This sliding leg sets the height of a wheeled laboratory table, whose surface must match benches from 750 to 900 mm high to within 15 mm, and 1,600 are needed a year. With the upper face of its foot plate as datum, 160.3 mm above the floor, it rises into an outer leg with a 38.85 mm square bore, 533.4 mm long and closed above by the tabletop; a 5/16 in bolt crosses that outer leg from front to back, 190.5 mm above its lower end and 374.7 mm below the table's surface, and the outer leg must stay 4 mm clear of the plate. It takes 1,100 N along its length and up to 300 Nm of bending where it enters the outer leg, must slide by hand when unloaded, and is wiped with wet cloths.

A 38.1 mm square tube slides in the 38.85 mm bore and cannot turn. With 0.08 mm of powder on each face, 0.59 mm of play is left. It is S235 with a 2.8 mm wall.

Steps of 25.4 mm keep the worst mismatch to 12.7 mm. Eight holes, from 195.3 to 373.1 mm above the plate, give surface heights from 730 to 908 mm and cover the whole range of benches. At the lowest hole the outer leg stops 4.8 mm above the plate.

The leg is 406.4 mm long. That leaves 29 mm of tube above the top hole's edge and 224 mm inside the outer leg at full height.

The holes are 8.33 mm, a close fit on the bolt, and weaken the front and rear walls, where bending is highest. Even there, 300 Nm gives about 90 MPa against 235. All eight are drilled through both walls in one jig, so every leg stops at the same height.

The model, in FreeCAD:

```python
"""Inner leg."""

import FreeCAD as App
import Part
from FreeCAD import Vector

IN = 25.4
TOP_T = 1.25 * IN
TUBE_R = 4
WALL = 2.8  # 12 gauge, flash-controlled: a coated inner leg slides with 0.6 of play, which its bolt draws shut
LEG_L = 21 * IN
BOLT_UP = 7.5 * IN  # leg bolt above the outer leg's lower end
LEG_HOLE_D = 21 / 64 * IN  # close fit on a 5/16-18 bolt
INNER = 1.5 * IN
INNER_L = 16 * IN
SETTINGS, PITCH = 8, IN  # cross holes in the inner leg
LOWEST = 28.75 * IN  # working height at the first hole
SETTING = 1  # holes up from the lowest working height
FOOT_T = 5 / 16 * IN
CASTER_H = 6 * IN
FOOT_Z = CASTER_H + FOOT_T
TOP_Z = LOWEST + SETTING * PITCH - TOP_T
LEG_Z = TOP_Z - LEG_L
BOLT_Z = LEG_Z + BOLT_UP
LEG_HOLES = [BOLT_Z - FOOT_Z + (i - SETTING) * PITCH for i in range(SETTINGS)]


def square_bar(size, radius, length):
    bar = Part.makeBox(size, size, length, Vector(-size / 2, -size / 2, 0))
    upright = [e for e in bar.Edges if e.BoundBox.ZLength > length / 2]
    return bar.makeFillet(radius, upright)


size = INNER
length = INNER_L
holes = LEG_HOLES

leg = square_bar(size, TUBE_R, length).cut(square_bar(size - 2 * WALL, TUBE_R - WALL, length))

cross_holes = [
    Part.makeCylinder(LEG_HOLE_D / 2, 2 * size, Vector(0, -size, z), Vector(0, 1, 0))
    for z in holes
]

result = leg.cut(cross_holes)
Part.show(result)
```
